Worn on the forearm, this part carries the controller board of a sensing glove and keeps its soldered side off the skin.

- Board: 40 × 72 × 1.6 mm, corners rounded to 3 mm, with four 2.5 mm holes on a 34 × 66 mm pattern. Lead ends stand 1.2 mm out of its underside. It must come off for repair.
- Forearm: a cone that narrows by 3° a side toward the hand. Its radius below the board's middle is 26.4 to 26.9 mm, depending on the arm. The board's long side runs along it.
- Two elastic straps, 14 mm wide and 1 mm thick, pass between this part and the arm, 54 mm apart, and pull with about 4 N each. They are glued to its underside, which holds it on the arm.
- Plugs are pushed in and pulled out by hand.
- Indoor use; 20 a year.

The board sets the outline, 40 × 72 mm, and the arm sets the underside. Between them lies a pocket 2.5 mm deep, which leaves 1.3 mm under the lead ends, and a floor 1.4 mm thick at its thinnest.

The underside is hollowed to a cone of 27.6 mm radius at the middle: a 26.6 mm arm plus the 1 mm strap. It tapers by 3° like the arm, so the board does not rock when a plug is pushed in. One radius serves both ends of the range, which differ by only 0.5 mm.

A 1.2 mm rim and four 5.6 mm bosses carry the board. Each boss has a 1.8 mm hole, 6 mm deep, for a 2.2 × 6.5 mm self-tapping screw. The hole stops 1.4 mm short of the arm side, and through the 1.6 mm board the screw goes only 4.9 mm deep, so its point cannot reach the skin. The next length, 9.5 mm, would come out of the boss by 0.5 mm and must not be used.

PLA, filament printed, suits 20 a year. It stands on its lower end, which makes the arm seat an upright wall. The upper rim then hangs 2.5 mm over the pocket, and the two upper bosses stand 3.5 mm out from the floor; both are printed on support.

The model, in CadQuery:

```python
"""Wrist tray. Carries the board clear of the skin, on a seat that fits the forearm's taper"""

import math
import cadquery as cq

FOOT_R = 29
ARM_TAPER = 3
STRAP_T = 1
BOARD_W = 40
BOARD_L = 72
BOARD_CORNER = 3
BOARD_HOLES = (34, 66)
TRAY_FLOOR, LEAD_ROOM, TRAY_RIM, TRAY_SEAT_W, BOSS_D = 1.4, 2.5, 1.2, 30, 5.6
TRAY_Z = 45


def arm_r(z):
    return FOOT_R - z * math.tan(math.radians(ARM_TAPER))


floor, seat_r = LEAD_ROOM + TRAY_FLOOR, arm_r(TRAY_Z) + STRAP_T
flare = BOARD_L * math.tan(math.radians(ARM_TAPER))

pocket = (
    cq.Workplane("XY")
    .rect(BOARD_W - 2 * TRAY_RIM, BOARD_L - 2 * TRAY_RIM)
    .extrude(-LEAD_ROOM)
    .edges("|Z")
    .fillet(BOARD_CORNER - TRAY_RIM)
)
seat = cq.Workplane("XY", origin=(0, 0, -floor)).rect(TRAY_SEAT_W, BOARD_L).extrude(-3.5)
bosses = (
    cq.Workplane("XY")
    .rarray(*BOARD_HOLES, 2, 2)
    .circle(BOSS_D / 2)
    .extrude(-(floor + 3.5))
)
arm = (
    cq.Workplane(
        obj=cq.Solid.makeCone(
            seat_r + flare, seat_r - flare, 2 * BOARD_L, pnt=cq.Vector(0, seat_r, -BOARD_L)
        )
    )
    .rotate((0, 0, 0), (1, 0, 0), ARM_TAPER - 90)
    .translate((0, 0, -floor))
)

result = (
    cq.Workplane("XY")
    .rect(BOARD_W, BOARD_L)
    .extrude(-floor)
    .edges("|Z")
    .fillet(BOARD_CORNER)
    .cut(pocket)
    .union(seat)
    .union(bosses)
    .cut(arm)
    .rarray(*BOARD_HOLES, 2, 2)
    .hole(2 * 0.9, 6)
)
```
